- Supports a capacitor behind the speed controller of a quadcopter.
- Datum: the deck's upper face, on the craft's centre line.
- The capacitor is a can 10 mm across, lying fore and aft with its axis 7 mm up. Its wires are soldered to a board that moves slightly on soft mounts.
- Two battery leads, 3.8 mm across, pass along it, one on each side. They must not rub on the can.
- One cable tie, 2.5 mm wide, binds everything to the deck. It passes through two slots in the deck, which is 2 mm thick, with a 16 mm web between them.
- The leads can warm by 60 K in a burst of full power.
- Vibration is constant, and turns reach 8 g.
- Needed: 150 a year.

A rigid cradle would hold the can still while the board moves, and the solder would carry the difference. Silicone gives way, and it stands the warm leads.

The shape is one profile, so I cut it by laser from 3 mm sheet and stand it on edge across the deck. That thickness is just wider than the tie.

The can lies in a half-round seat with 2 mm of silicone beneath it. Beside the seat, walls 1.6 mm thick at the top part it from the leads, which rest in hollows with their centres 8.5 mm from the middle. Can and leads are thus level, and the tie passes over all three.

The flanks follow the straight run of the tie up from the deck, and the width stops at 19 mm. The saddle has no fastening of its own: the tie holds it.

The model, in FreeCAD:

```python
"""Capacitor saddle. A soft cradle: it lifts the capacitor off the deck, lets it follow the damped board, and keeps the battery leads off its can.
Drawn lying flat: x runs across the craft, y is the height above the deck's upper face, and z goes through the sheet."""

import FreeCAD as App
import Part
from FreeCAD import Vector

SIDES = (-1, 1)
SOLE = 5.5  # heights count from the ground: the craft's arms begin here, and the deck lies on them
ARM_T = 5
PLATE_T = 2
ARM_TOP = SOLE + ARM_T
DECK_Z = ARM_TOP + PLATE_T
LEAD_D = 3.8
CAPACITOR_D = 10
SADDLE_W, SADDLE_T, SADDLE_FLOOR, SADDLE_WALL = 19, 3, 2, 1.6
CAPACITOR_Z = DECK_Z + SADDLE_FLOOR + CAPACITOR_D / 2
TIED_LEAD = (CAPACITOR_D / 2 + SADDLE_WALL + LEAD_D / 2, CAPACITOR_Z)  # x, z of a battery lead where it lies in the saddle
TIE_WEB = 16


def pair(x, y):
    return [Vector(side * x, y, 0) for side in SIDES]


def bundle():
    """What the cable tie closes round, in section, up to the capacitor's axis: from the deck's web between the slots to the outer sides of both battery leads."""
    web_left, web_right = pair(TIE_WEB / 2, ARM_TOP)
    lead_left, lead_right = pair(TIED_LEAD[0] + LEAD_D / 2, TIED_LEAD[1])
    return Part.Face(Part.makePolygon([web_left, web_right, lead_right, lead_left, web_left]))


x, z = TIED_LEAD[0], CAPACITOR_Z - DECK_Z
saddle = bundle().translated(Vector(0, -DECK_Z, 0)).extrude(Vector(0, 0, SADDLE_T))
saddle = saddle.common(Part.makeBox(SADDLE_W, z, SADDLE_T, Vector(-SADDLE_W / 2, 0, 0)))
saddle = saddle.cut(Part.makeCylinder(CAPACITOR_D / 2, SADDLE_T, Vector(0, z, 0)))
for lead in pair(x, z):
    saddle = saddle.cut(Part.makeCylinder(LEAD_D / 2, SADDLE_T, lead))

result = saddle.removeSplitter()
Part.show(result)
```
